An air gripper needs the lower half of its cylinder, which is also its mounting foot. Dimensions in mm from the centre of the mounting face, Z upward.

- Piston: oval, 39 x 29, 10.6 high, underside at Z 4 when closed, rising 9.5. Its O-ring and guide strip run on an oval of 39.5 x 29.5.
- Upper body: rests at Z 18 on a 63 x 42 outline. Its legs stand 43 apart, scalloped to 45.6 round the cylinder's ends; its roof is at Z 24.5, with a gasket needing a land 0.1 below.
- Four M4 x 30 low-head screws at ±14.5, ±17 enter the body's threads from below.
- Adapter: M5 threads at ±26, ±16, or M4 screws from above through the same holes; 8 mm sleeves at (−26, ±16), top and bottom; two 4 mm dowels, at X ±26.
- Air passages at (±18.5, −12) and (−18.5, 12), 6.5 bar; the two at X −18.5 feed the piston's underside. The two at Y −12 also open in the mounting face, with M3 threads for air from the adapter or for a plug.
- Magnetic switches, 4 round, slide past at X ±3, Y 19.
- M8 inductive switches stand upright at X ±37, Y 0, and need a round space of 13.2 beside the ends.
- 1,500 needed yearly.

The piston seal must never cross a joint, so the whole bore sits in this piece: from Z 4 to Z 24.4, while the piston's rim reaches only Z 24.1. The bore is open at the top, so a cutter and a polishing tool can both reach it. I mill the housing from 7075-T6, polish the bore and hard anodise it for wear.

A 30° lead-in, 0.4 mm wide, eases the O-ring into the bore.

A plain tongue 42.4 mm wide would leave under 1.5 mm of wall at the bore's ends. It therefore swells to 45 mm there, which gives 2.75 mm and still fits the scallops. Between bore and switch grooves 2.2 mm remains.

The two passages on the opening side drop to undercuts at the bore's floor, so air gets under the piston. The four screw heads sit in notches 3.1 mm deep, open to front and back, and stay below the mounting face.

CAD program (FreeCAD, mm):

```python
"""Spring housing."""

import FreeCAD as App
import Part
from FreeCAD import Vector
from math import atan2, cos, radians, sin, sqrt, tan


class Bore:
    """A drilled hole: its full diameter's depth, a thread, a flat floor, a 90 degree mouth."""

    def __init__(self, d, depth, tap=0, tap_depth=0, flat=False, mouth=0):
        self.d = d
        self.depth = depth
        self.tap = tap
        self.tap_depth = tap_depth
        self.flat = flat
        self.mouth = mouth


def pair(x, y):
    return [(-x, y), (x, y)]


def four(x, y):
    return [(-x, -y), (x, -y), (x, y), (-x, y)]


DRILL_POINT = 140
BLOCK_L, THICK = 63, 42
FRONT = THICK / 2
JOINT_Z = 18
TONGUE_L, TONGUE_Z = 42.4, 24.4
SLEEVE_SEAT = Bore(8, 2.6, flat=True, mouth=8.6)  # 8 H7 for centring sleeves; all H7 holes are plugged for anodising
BORE_L, BORE_W = 39.5, 29.5
ARC_X = (BORE_L - BORE_W) / 2  # the centres of its round ends
FLOOR_Z = 4
BORE_LEAD, BORE_LEAD_ANGLE = 0.4, 30  # the free piston seal stands 0.3 proud of the bore
BULGE_W, BULGE_R = 35, 9  # the tongue swells round the bore's ends, into scallops in the legs
MOUNT_X, MOUNT_Y = 26, 16
MOUNT_AT = four(MOUNT_X, MOUNT_Y)
LOCATE_AT = MOUNT_AT[::2]
MOUNT_THREAD = Bore(4.2, JOINT_Z + 1, tap=5, tap_depth=12)
DOWEL_AT, DOWEL_HOLE = pair(MOUNT_X, 0), Bore(4, 8, flat=True, mouth=4.6)  # 4 H7
DOWEL_PILOT = Bore(3.8, 9)
SCREW_AT = four(14.5, 17)
SCREW_NOTCH_W = 7.4
SCREW_NOTCH_H = 3.1
SCREW_HOLE = Bore(4.3, 22)
FEED_X, FEED_Y, WAY_D = 18.5, 12, 2
FEED_AT, FEED = pair(FEED_X, -FEED_Y), Bore(2.5, 7, tap=3, tap_depth=5.2)  # M3 direct feed
WAY_AT = FEED_AT + [(-FEED_X, FEED_Y)]  # passages across the joint
HOUSING_WAY = Bore(WAY_D, TONGUE_Z - FLOOR_Z - 0.5)
UNDERCUT_A_D = 12
UNDERCUT_W = 2
UNDERCUT_A_AT = [(-14.8, side * 7.7) for side in (-1, 1)]
GROOVE_X = 3
GROOVE_Y = 19
GROOVE_D = 4.1
GROOVE_MOUTH = 3.6
GROOVE_AT = pair(GROOVE_X, GROOVE_Y)
SENSOR_X = 37
SENSOR_AT = pair(SENSOR_X, 0)
FLUTE_D = 13.2
UP = Vector(0, 0, 1)
DOWN = Vector(0, 0, -1)


def from_top(points, z):
    return [(Vector(x, y, z), DOWN) for x, y in points]


def from_base(points, z):
    return [(Vector(x, y, z), UP) for x, y in points]


def drill(part, places, hole):
    """The hole feature: cuts the part from each place's point, along its direction."""
    for point, way in places:
        part = part.cut(Part.makeCylinder(hole.d / 2, hole.depth, point, way))
        if hole.tap:
            part = part.cut(Part.makeCylinder(hole.tap / 2, hole.tap_depth, point, way))
        if hole.mouth:
            part = part.cut(Part.makeCone(hole.mouth / 2, hole.d / 2, (hole.mouth - hole.d) / 2, point, way))
        if not hole.flat:
            tip_h = hole.d / 2 / tan(radians(DRILL_POINT / 2))
            part = part.cut(Part.makeCone(hole.d / 2, 0, tip_h, point + way * hole.depth, way))
    return part


def slot(start, end, width):
    """A level slot face, from the centre of one round end to the other."""
    along = (end - start).normalize() * (width / 2)
    side = Vector(-along.y, along.x, 0)
    edges = [
        Part.LineSegment(start - side, end - side),
        Part.Arc(end - side, end + along, end + side),
        Part.LineSegment(end + side, start + side),
        Part.Arc(start + side, start - along, start - side),
    ]
    return Part.Face(Part.Wire([e.toShape() for e in edges]))


def oval(width, z=0):
    """An oval parallel to the bore, at height z."""
    return slot(Vector(-ARC_X, 0, z), Vector(ARC_X, 0, z), width)


def tongue_section():
    x, r = TONGUE_L / 2, BULGE_W / 2
    # The centre of the fillet between the side and the bulge
    cx = x + BULGE_R
    cy = sqrt((r + BULGE_R) ** 2 - (cx - ARC_X) ** 2)
    a = atan2(cy, cx - ARC_X)
    mid_x, mid_y = cx - BULGE_R * cos(a / 2), cy - BULGE_R * sin(a / 2)
    end_x, end_y = ARC_X + r * cos(a), r * sin(a)
    edges = []
    for s in (1, -1):
        corner = Vector(x, -FRONT, 0) * s
        side_1, side_2 = Vector(x, -cy, 0) * s, Vector(x, cy, 0) * s
        bulge_1, bulge_2 = Vector(end_x, -end_y, 0) * s, Vector(end_x, end_y, 0) * s
        last = Vector(x, FRONT, 0) * s
        edges += [
            Part.LineSegment(corner, side_1),
            Part.Arc(side_1, Vector(mid_x, -mid_y, 0) * s, bulge_1),
            Part.Arc(bulge_1, Vector(ARC_X + r, 0, 0) * s, bulge_2),
            Part.Arc(bulge_2, Vector(mid_x, mid_y, 0) * s, side_2),
            Part.LineSegment(side_2, last),
            Part.LineSegment(last, Vector(-x, FRONT, 0) * s),
        ]
    return Part.Face(Part.Wire([e.toShape() for e in edges]))


housing = Part.makeBox(BLOCK_L, THICK, JOINT_Z, Vector(-BLOCK_L / 2, -FRONT, 0))
housing = housing.fuse(tongue_section().extrude(Vector(0, 0, TONGUE_Z))).removeSplitter()

# The piston's bore, polished to Ra 0.3, with a lead-in for its seal
housing = housing.cut(oval(BORE_W, z=FLOOR_Z).extrude(Vector(0, 0, TONGUE_Z)))
lead_h = BORE_LEAD / tan(radians(BORE_LEAD_ANGLE))
lead_z = TONGUE_Z - lead_h
bore_r = BORE_W / 2
lead_r = bore_r + BORE_LEAD
lead_at = Vector(ARC_X, 0, lead_z)
lead_end = Part.makeCone(bore_r, lead_r, lead_h, lead_at, UP, 180).rotated(lead_at, UP, -90)
lead_middle = Part.Face(Part.makePolygon([
    Vector(-ARC_X, -bore_r, lead_z),
    Vector(-ARC_X, bore_r, lead_z),
    Vector(-ARC_X, lead_r, TONGUE_Z),
    Vector(-ARC_X, -lead_r, TONGUE_Z),
    Vector(-ARC_X, -bore_r, lead_z),
])).extrude(Vector(2 * ARC_X, 0, 0))
housing = housing.cut(lead_middle)
housing = housing.cut(lead_end)
housing = housing.cut(lead_end.rotated(Vector(0, 0, 0), UP, 180))
housing = housing.removeSplitter()

# Air
housing = drill(housing, from_top(WAY_AT, TONGUE_Z), HOUSING_WAY)
housing = drill(housing, from_base(FEED_AT, 0), FEED)
for x, y in UNDERCUT_A_AT:
    housing = housing.cut(Part.makeCylinder(UNDERCUT_A_D / 2, UNDERCUT_W, Vector(x, y, FLOOR_Z)))

# Its own four screws, in notches open to front and back
housing = drill(housing, from_top(SCREW_AT, TONGUE_Z), SCREW_HOLE)
for x, y in SCREW_AT:
    outside = 2 * (FRONT if y > 0 else -FRONT) - y
    notch = slot(Vector(x, y, 0), Vector(x, outside, 0), SCREW_NOTCH_W)
    housing = housing.cut(notch.extrude(Vector(0, 0, SCREW_NOTCH_H)))

# Mounting face
housing = drill(housing, from_base(MOUNT_AT, 0), MOUNT_THREAD)
housing = drill(housing, from_base(LOCATE_AT, 0) + from_top(LOCATE_AT, JOINT_Z), SLEEVE_SEAT)
housing = drill(housing, from_base(DOWEL_AT, 0), DOWEL_PILOT)
housing = drill(housing, from_base(DOWEL_AT, 0), DOWEL_HOLE)

# Switch grooves
for x, y in GROOVE_AT:
    housing = housing.cut(Part.makeCylinder(GROOVE_D / 2, TONGUE_Z, Vector(x, y, 0)))
    housing = housing.cut(Part.makeBox(GROOVE_MOUTH, GROOVE_D, TONGUE_Z, Vector(x - GROOVE_MOUTH / 2, y, 0)))
for x, y in SENSOR_AT:
    housing = housing.cut(Part.makeCylinder(FLUTE_D / 2, JOINT_Z, Vector(x, y, 0)))

result = housing.removeSplitter()
Part.show(result)
```
